In a folding screen's friction hinge, this part is fixed to the lid and turns with it. One each side, 6,000 a year. Datum: the hinge axis with the lid shut; "ahead" is toward the user.

An 8 mm shaft passes through it. Greased, hardened washers, 16 mm in diameter, squeeze it from both faces with 1600 N, and it rubs there whenever the lid moves. A second rubbing plate is driven by a 4 mm pin pressed into this part 26 mm ahead, with 2 N m. The hinge's 4 N m go into the lid's side wall through M3 screws 18, 48 and 78 ahead, 3 above.

Lid space: 10.5 below to 9 above. From 67.5 ahead onward a display module fills everything up to 2.5 below the axis. On the fixed side, a 6 mm pin 18.0 ahead and 15.8 below must stop the lid at 110°. A switch plunger 2 below the axis points forward, its free tip 22.6 behind; the shut lid should press it about 1.4, and release it near 20° of opening.

Since the leaf itself is a friction face, wear decides the material. The pressure is 1600 N over 147 mm², about 11 MPa, repeated at every opening. I take 3 mm case-hardening steel 16MnCr5, laser-cut, drilled, hardened to 56 HRC, tumbled and nickel plated. The core stays tough for the stop.

The arm runs 85 mm ahead and is 17 high near the axis. Over the display it narrows to 10, passing 1 mm above the module. Three tapped M3 holes take the wall screws; the outer two are 60 apart, so 4 N m gives about 67 N in shear.

Behind the axis a lobe of 24 mm radius does two jobs. Its round end presses the plunger 1.3 mm when shut, and its upper corner, rounded 6 mm, lets the switch go as the lid rises. At 110° its lower edge lands on the stop pin, 21 mm from the axis.

The shaft hole is 8.3, so the leaf turns freely. The drive pin's hole is reamed for a press fit. Being flat, one piece fits both sides.

The part in CadQuery (millimetres):

```python
"""Lid leaf. Its lobe presses the lid switch over the last 21 degrees, and meets the stop pin at full opening.

Drawn with the lid shut and the hinge axis at y = 381, z = 33.5; y runs back, away from the user, and z up.
"""

import math

import cadquery as cq

LEAF = 3
LID_FACE = 22
SCREEN_Y = 197
LCD = (398, 233, 6)
LCD_Z = LID_FACE + 3
POST_TOP = LCD_Z + LCD[2]
LID_SCREW_Z = 36.5
HINGE_Y = 381
HINGE_Z = 33.5
DRIVE_PIN = 4
DRIVE_R = 26
SHAFT_D = 8
LOBE_R = 24
LEAF_H = 8.5
CUT_PLAY = 0.3
ARM_SCREWS = (303, 333, 363)

tail, knee = ARM_SCREWS[0] - 7 - HINGE_Y, SCREEN_Y + LCD[1] / 2 + 4 - HINGE_Y
over_lcd = POST_TOP + 1 - HINGE_Z
lobe_corner = math.sqrt(LOBE_R**2 - LEAF_H**2)

hinge = cq.Workplane("YZ", origin=(0, HINGE_Y, HINGE_Z))
leaf = (
    hinge.moveTo(knee + 20, -LEAF_H)
    .lineTo(lobe_corner, -LEAF_H)
    .threePointArc((LOBE_R, 0), (lobe_corner, LEAF_H))
    .lineTo(tail, LEAF_H)
    .lineTo(tail, over_lcd)
    .lineTo(knee, over_lcd)
    .close()
    .extrude(LEAF)
)
for side, radius in ((-LEAF_H, 1.5), (LEAF_H, 6)):
    corner = (LEAF / 2, HINGE_Y + lobe_corner, HINGE_Z + side)
    leaf = leaf.edges("|X").edges(cq.selectors.NearestToPointSelector(corner)).fillet(radius)

leaf = (
    leaf.copyWorkplane(hinge)
    .circle((SHAFT_D + CUT_PLAY) / 2)
    .cutBlind(LEAF)
    .copyWorkplane(hinge)
    .pushPoints([(y - HINGE_Y, LID_SCREW_Z - HINGE_Z) for y in ARM_SCREWS])
    .circle(3 / 2)
    .cutBlind(LEAF)
    .copyWorkplane(hinge)
    .pushPoints([(-DRIVE_R, 0)])
    .circle((DRIVE_PIN - 0.03) / 2)
    .cutBlind(LEAF)
)

result = leaf
```
